The gripper needs a rating plate that shows its type and air pressure, readable from the front. Yearly need: 3,000.

It goes on a round anodised body, 52 mm in diameter. Height is measured from the jaw face: the plain round part runs from 19.5 to 55 mm. Centred over jaw 1 there is a free land between two switch grooves. The grooves lie 40° to either side; their mouths are 5.4 mm wide at the surface. Switches slide along them, so nothing may overhang.

Coolant mist, wiping and -10 to 60 °C must not lift it. No holes in the body, please: there is air pressure behind the wall.

With no holes allowed, a self-adhesive film is the simplest plate. I use silver PET, 0.1 mm thick: it bends round a 26 mm radius by hand and stands coolant mist. The adhesive must be a permanent acrylic, which holds on anodised aluminium from -10 to 60 °C; a rubber-based one softens with oil and warmth.

The land sets the width. Each groove's centre lies 18.2 mm away round the surface. Less half the mouth, about 15.5 mm is free on each side. A label 26 mm wide, measured round the body, leaves about 2.5 mm to each groove, enough for placing it by hand.

It is 16 mm high, which gives room for a few lines of print and fits easily in the 35.5 mm of plain body.

The corners are rounded to 1 mm, since a sharp corner is where wiping starts to lift a film. Die cutting makes that outline in one stroke.

CAD program (build123d, mm):

```python
"""Label. Self-adhesive silver film, lying round the body.

Z is the body's axis and +X points over jaw 1. Height 0 is the label's middle, which sits 45.5 mm from the jaw face.
"""

from math import degrees
from build123d import *

BODY_D = 52
LABEL_W = 26
LABEL_H = 16
LABEL_T = 0.1
LABEL_R = 1

with BuildPart() as label:
    arc = degrees(LABEL_W / (BODY_D / 2))
    with BuildSketch(Plane.XZ.rotated((0, 0, -arc / 2))):
        with Locations((BODY_D / 2, 0)):
            Rectangle(LABEL_T, LABEL_H, align=(Align.MIN, Align.CENTER))
    revolve(axis=Axis.Z, revolution_arc=arc)
    fillet(label.edges().sort_by(SortBy.LENGTH)[:4], LABEL_R)

result = label.part
```
